The motor of our tunable capacitor drives through a rubber sleeve with eight slots at 45°. We need the toothed piece that carries this drive to the capacitor's shaft.

All heights are from the capacitor's mounting face. The sleeve takes teeth 3.5 mm wide, 10 mm long and 24 mm over the tips, starting at 11.5 mm. The shaft is plain, nickel-plated bronze, 12.66 mm across with a 9 mm bore, and ends at 25 mm. A screw moves inside it, so nothing may pass through its wall. The customer's plate surrounds you with a 40 mm opening. Two 2.5 mm breathing holes in the face, on a 21 mm circle, must stay open.

The motor gives 0.2 N m at up to 600 rpm, in both directions and without slip. By hand it may see 2 N m. It is fitted last, outside the vacuum and after all furnace work, and must come off again for greasing. Plan for 2,000 a year.

Eight teeth would take long to mill 2,000 times a year, and a die gives them finished. Because the part never sees furnace or vacuum, it can be zinc.

The teeth start 3.5 mm wide and 23.8 mm over the tips. One degree of draft narrows them to 3.15 mm at the outer end, where the tips are chamfered to lead into the sleeve. Below them is a base 10 mm high and 28.6 mm across. It passes the 40 mm opening and stays 1.5 mm off the mounting face, so the holes can breathe.

Four pockets core the base from below and leave walls of about 2 to 2.5 mm where a solid base would be 8 mm thick, so that it cools more evenly with the teeth. The 8 mm ribs between them give the M4 set screws metal to thread into.

Two set screws at 90° press the shaft against the far side of the bore without piercing it. A hand's torque makes 2,000 / 6.33 = 316 N at the shaft's surface, shared between them. The bore is drilled and reamed to 12.7 mm, so the hub runs true.

CAD program (build123d, mm):

```python
"""Coupling hub. Z = 0 is its underside, 1.5 mm above the capacitor's mounting face."""

from math import radians, tan
from build123d import *

EDGE = 0.3  # broken edges
SHAFT_D = 12.7
HUB_D = 28.6
HUB_BASE_H = 10
HUB_PARTING = 6.5
HUB_ROUND = 0.4
TEETH, TOOTH_H, TOOTH_W, TIP_D, ROOT_D, TIP_CHAMFER = 8, 10, 3.5, 23.8, 18, 0.9
MARKS, MARK_D, MARK_PCD, MARK_RING_D, MARK_DEPTH = 4, 3.2, 24, 15.8, 0.2  # left by the ejectors
DRAFT, CORE_DRAFT, RIM_DRAFT = 1, 2, 5
POCKETS = 4
POCKET_D = 24.6
POCKET_BORE = 17
POCKET_H = 7.5
BOSS_W = 8
SET_D = 4
SET_Z = 5
SET_ANGLES = (45, 135)
UP = (Align.CENTER, Align.CENTER, Align.MIN)


def boss(d, z0, z1, mode=Mode.ADD):
    """A round feature from z0 up to z1."""
    with Locations((0, 0, z0)):
        Cylinder(d / 2, z1 - z0, align=UP, mode=mode)


def bore(d, z0, z1):
    boss(d, z0, z1, Mode.SUBTRACT)


def taper(d0, d1, z0, z1, mode=Mode.ADD):
    """A cone from d0 at z0 up to d1 at z1."""
    with Locations((0, 0, z0)):
        Cone(d0 / 2, d1 / 2, z1 - z0, align=UP, mode=mode)


def rims(piece, *places):
    """The round edges at these (diameter, height)."""
    return [edge for edge in piece.edges().filter_by(GeomType.CIRCLE)
            if any(abs(2 * edge.radius - d) + abs(edge.arc_center.Z - z) < 0.01 for d, z in places)]


def drafted(d, height, angle=DRAFT):
    return d - 2 * height * tan(radians(angle))


def hub_pocket():
    """Cores the hub's base out from below, between two bosses."""
    with BuildPart() as pocket:
        with BuildSketch():
            Circle(POCKET_D / 2)
            Circle(POCKET_BORE / 2, mode=Mode.SUBTRACT)
            with Locations(Rot(Z=SET_ANGLES[0]) * Pos(BOSS_W / 2, BOSS_W / 2)):
                Rectangle(HUB_D, HUB_D, align=Align.MIN, mode=Mode.INTERSECT)
        extrude(amount=POCKET_H)
        draft(pocket.faces().filter_by(Plane.XY, reverse=True), Plane.XY, CORE_DRAFT)
        fillet(pocket.edges().filter_by_position(Axis.Z, HUB_ROUND, POCKET_H), 2 * HUB_ROUND)
    return pocket.part


def hub_casting():
    """The coupling hub without its bore and screw holes."""
    top = HUB_BASE_H + TOOTH_H
    with BuildPart() as hub:
        with BuildSketch(Plane.XY.offset(HUB_BASE_H)):
            Circle(ROOT_D / 2)
            with PolarLocations(ROOT_D / 2, TEETH):
                Rectangle(TIP_D - ROOT_D, TOOTH_W)
            Circle(TIP_D / 2, mode=Mode.INTERSECT)
        extrude(amount=TOOTH_H)
        draft(hub.faces().filter_by(Plane.XY, reverse=True), Plane.XY.offset(HUB_BASE_H), DRAFT)
        chamfer(rims(hub, (drafted(TIP_D, TOOTH_H), top)), TIP_CHAMFER)
        fillet(hub.edges().filter_by_position(Axis.Z, HUB_BASE_H + HUB_ROUND, top), HUB_ROUND)
        rim_d = drafted(HUB_D, HUB_BASE_H - HUB_PARTING, RIM_DRAFT)
        taper(HUB_D, rim_d, HUB_PARTING, HUB_BASE_H)
        taper(drafted(HUB_D, HUB_PARTING), HUB_D, 0, HUB_PARTING)
        fillet(hub.edges().group_by(Axis.Z)[0] + hub.edges().filter_by_position(Axis.Z, HUB_BASE_H - 0.1, HUB_BASE_H + 0.1), EDGE)
        with PolarLocations(MARK_PCD / 2, MARKS, -180 / TEETH):
            bore(MARK_D, HUB_BASE_H - MARK_DEPTH, HUB_BASE_H)
        bore(MARK_RING_D, top - MARK_DEPTH, top)
        with PolarLocations(0, POCKETS):
            add(hub_pocket(), mode=Mode.SUBTRACT)
    return hub.part


with BuildPart() as hub:
    add(hub_casting())
    bore(SHAFT_D, 0, HUB_BASE_H + TOOTH_H)
    with Locations(*[Pos(Z=SET_Z) * Rot(Z=angle) * Rot(Y=90) for angle in SET_ANGLES]):
        bore(SET_D, 0, HUB_D)

result = hub.part
```
